- A model buggy steers through two cranks on upright tubes. One carries a spring and an arm above its crank; on the other this piece fills that height.
- Tube: 10 mm outside.
- Below: the crank's round top, 15 mm across. A V-shaped groove crosses it, 14.2 mm wide at the top and 5 mm deep, and stays empty here.
- Above: a round nut, 18 mm across, whose underside is 19.5 mm over the crank's top.
- It turns with the crank and carries only the nut's light pressure.
- Dust and mud; one per car, so 3,000 a year.

This is a plain sleeve, 19.5 mm long, turned from 6061 aluminium, tumbled and anodised. The bore is 10.2 mm and drops over the tube.

The outside diameter matters more than it seems. The groove takes away all of the crank's top except two narrow lands beyond 14.2 mm. A sleeve of 14 mm would find nothing to stand on. At 15 mm it reaches the edge of the crank and rests on both lands.

They are only 0.4 mm wide, so the nut above must be snug and not drawn tight. A second spring and arm would fill the height too, but would cost more and do nothing on this side.

The part in FreeCAD (millimetres):

```python
"""Crank spacer, about its tube's axis; z counts from the ground under the car, and the crank's top is at 76."""

import FreeCAD as App
import Part
from FreeCAD import Vector

SAVER_Z = 76
SAVER_NUT_Z = 95.5
CRANK_SPACER = (15, 10.2, SAVER_Z, SAVER_NUT_Z)  # on the left tube, in place of arm and spring


def ring(d, hole, z0, z1):
    base = Vector(0, 0, z0)
    outer = Part.makeCylinder(d / 2, z1 - z0, base)
    inner = Part.makeCylinder(hole / 2, z1 - z0, base)
    return outer.cut(inner)


result = ring(*CRANK_SPACER)
Part.show(result)
```
